An operator sets the wire pressure of a welding tractor's feeder with this part. Measure forward from the pivot of a swinging M6 eye bolt, which is 70 mm long.

A spring cup, 21 mm in diameter, slides on the bolt and stands from 15 to 36 mm when the feeder is closed. The spring is 14 mm outside and starts at 22 mm inside the cup. It should be 27 mm long and then pushes with 285 N. The cup must be able to move 2 mm forward, which releases the pressure arm, and no further. It should stay centred while it does.

The bolt is at welding voltage and the operator wears gloves. Sixty a year, for a dusty place.

Because the bolt is live, the knob is acetal and reaches past the bolt's end: its front is at 75 mm, so the steel ends 5 mm deep in the open 6 mm bore. It is turned from bar and tapped M6. The thread grips over 21 mm, and 285 N / (π x 5 x 21) is about 0.9 MPa, little for acetal.

The inside is stepped from the rear. A skirt of 21.4 mm bore reaches 3 mm over the cup and centres it. Its floor lies at 38 mm, 2 mm in front of the cup, and is the stop. Further forward, a 15.5 mm pocket takes the spring and ends at 49 mm, which gives the 27 mm length.

Outside it is 26 mm in diameter and 42 mm long. Eight flutes, 1.5 mm deep, run along the front 30 mm for a gloved hand. They end before the skirt, whose wall is only 2.3 mm.

CAD program (CadQuery, mm):

```python
"""Tension knob."""

import cadquery as cq

edge, rim_edge = 0.8, 0.7  # lead-in on turned corners
arm_face = 60
knob_d, knob_l, knob_flute_l, cup_d, cup_l, cup_travel = 26, 42, 30, 21, 21, 2
tension_floor = 26
knob_flutes, knob_flute_d = 8, 8


def make_tension_knob():
    """z = 0 is the knob's front, 75 mm forward of the bolt's pivot; z runs rearward, toward the pivot."""
    skirt = arm_face - cup_l - cup_travel
    knob_r, bolt_r, spring_r, cup_r = knob_d / 2, 6 / 2, 15.5 / 2, (cup_d + 0.4) / 2
    knob = (
        cq.Workplane("XZ")
        .polyline(
            [
                (bolt_r + edge, 0),
                (knob_r - edge, 0),
                (knob_r, edge),
                (knob_r, knob_l - rim_edge),
                (knob_r - rim_edge, knob_l),
                (cup_r + rim_edge, knob_l),
                (cup_r, knob_l - rim_edge),
                (cup_r, skirt),
                (spring_r + edge, skirt),
                (spring_r, skirt - edge),
                (spring_r, tension_floor),
                (bolt_r + edge, tension_floor),
                (bolt_r, tension_floor - edge),
                (bolt_r, edge),
            ]
        )
        .close()
        .revolve(360, (0, 0), (0, 1))
    )
    flutes = (
        cq.Workplane("XY")
        .polarArray((knob_d + 5) / 2, 22.5, 360, knob_flutes)
        .circle(knob_flute_d / 2)
        .extrude(knob_flute_l)
    )
    return knob.cut(flutes)


result = make_tension_knob()
```
